A benchtop sorting robot hangs from a deck that overhangs its base. This upright carries one side of the deck. Sizes are in mm: x backwards from the base's front edge, z up from the bench, y across from the centre line.

- Base: top at z 30, rear edge at x 417. M8 threads at x 276 and 371, 6 mm dowels at x 305 and 402, all at y -178.
- Deck: underside at z 620. M8 screws come down at x 200, 305 and 402, 6 mm dowels at x 235 and 370, all at y -173.
- Room across: y -163 to -193.
- The robot moves ahead of x 250 up to z 400, and ahead of x 140 up to the deck. Keep both free.
- Load: 170 N down, acting at x 170. Sway matters more than strength.
- Dry indoor use; 200 a year.

The load acts well ahead of the foot, so I want a deep section that leans forward only near the top. I mill it from 30 mm 6061 plate: a leg from x 292 to 417, with a brace that slopes out to x 193 and a thin toe to 145.

A long window splits the lower leg into posts 27 and 30 mm wide, about 97 mm between centres. The load's moment is 170 N x 0.184 m = 31 N m, or some 320 N in each post. With its half of the weight the front post sees about 0.5 MPa, so the openings cost no useful strength.

Three triangular windows leave a truss above. The head's M8 threads lie over solid metal, and its dowels in a 23 mm bar. One foot screw stands on a step ahead of the leg, the other on the long window's floor, where a key reaches it.

The part in CadQuery (millimetres):

```python
"""Right frame."""

import cadquery as cq

CLEARANCE = 9  # of M8
TAP_DRILL, TAP_PITCH = 6.8, 1.25  # of M8
LEAD_IN = 0.3
POINT = 0.3  # of a 118 degree drill, in diameters
PRESS = 0.02  # interference of dowels and bushes
HALF = 193
LENGTH = 417
BASE_T = 30
FRAME_T, FOOT_X, FOOT_TOP, LEG_X, KNEE_Z, BRACE_X, TOE_X, TOE_Z = 30, 261, 64, 292, 417, 193, 145, 600
LONG_WINDOW = (319, 387, 287)  # from x, to x, top
TRUSS_WINDOWS = [[(218, 597), (290, 597), (290, 476)], [(320, 597), (388, 597), (320, 472)], [(387, 527), (387, 412), (323, 412)]]
WINDOW_R, WINDOW_RIM, RECESS = 10, 3, 1.5
DECK_Z = 620

FRAME_Y, FRAME_IN = -(HALF - FRAME_T / 2), -(HALF - FRAME_T + 10)


def face():
    """The outer face; the metal lies behind it."""
    return cq.Workplane("XZ", origin=(0, -HALF, 0))


def turned(points):
    """A cutter turned about Z from points (radius, height)."""
    return cq.Workplane("XZ").polyline(points).close().revolve(360, (0, 0, 0), (0, 1, 0))


frame = (
    face()
    .polyline([(FOOT_X, BASE_T), (LENGTH, BASE_T), (LENGTH, DECK_Z), (TOE_X, DECK_Z), (TOE_X, TOE_Z), (BRACE_X, TOE_Z),
               (LEG_X, KNEE_Z), (LEG_X, FOOT_TOP), (FOOT_X, FOOT_TOP)])
    .close()
    .extrude(-FRAME_T)
)
# both ends of the brace, then the foot of the leg
frame = (
    frame.edges("|Y")
    .edges(cq.selectors.BoxSelector((BRACE_X - 1, -HALF - 1, KNEE_Z - 1), (LEG_X + 1, 0, TOE_Z + 1)))
    .fillet(WINDOW_R)
)
frame = frame.edges("|Y").edges(cq.selectors.NearestToPointSelector((LEG_X, FRAME_Y, FOOT_TOP))).fillet(6.5)

x0, x1, top = LONG_WINDOW
frame = frame.cut(
    face()
    .center((x0 + x1) / 2, (FOOT_TOP + top) / 2)
    .rect(x1 - x0, top - FOOT_TOP)
    .extrude(-FRAME_T)
    .edges("|Y")
    .fillet(6.5)
)
for window in TRUSS_WINDOWS:
    opening = face().polyline(window).close().extrude(-FRAME_T).edges("|Y").fillet(WINDOW_R)
    rim = (
        face()
        .polyline(window)
        .close()
        .offset2D(WINDOW_RIM, "intersection")
        .extrude(-RECESS)
        .edges("|Y")
        .fillet(3.2)
    )
    frame = frame.cut(opening).cut(rim)

# foot screws
frame = frame.cut(
    cq.Workplane("XY", origin=(0, 0, BASE_T))
    .pushPoints([(x, FRAME_Y) for x in (276, 371)])
    .circle(CLEARANCE / 2)
    .extrude(FOOT_TOP - BASE_T)
)

# reamed dowel holes, in the foot and in the head
r, depth = (6 - PRESS) / 2, 10
pilot = 6 - 0.15
dowel = turned([(0, 0), (r + LEAD_IN, 0), (r, -LEAD_IN), (r, -depth), (pilot / 2, -depth),
                (pilot / 2, -depth - 1), (0, -depth - 1 - POINT * pilot)])
for x in (305, 402):
    frame = frame.cut(dowel.rotate((0, 0, 0), (1, 0, 0), 180).translate((x, FRAME_Y, BASE_T)))
for x in (235, 370):
    frame = frame.cut(dowel.translate((x, FRAME_IN, DECK_Z)))

# head taps
depth = 16
drilled = depth + 3 * TAP_PITCH
tap = turned([(0, 0), (4, 0), (4, -depth), (TAP_DRILL / 2, -depth),
              (TAP_DRILL / 2, -drilled), (0, -drilled - POINT * TAP_DRILL)])
for x in (200, 305, 402):
    frame = frame.cut(tap.translate((x, FRAME_IN, DECK_Z)))

result = frame
```
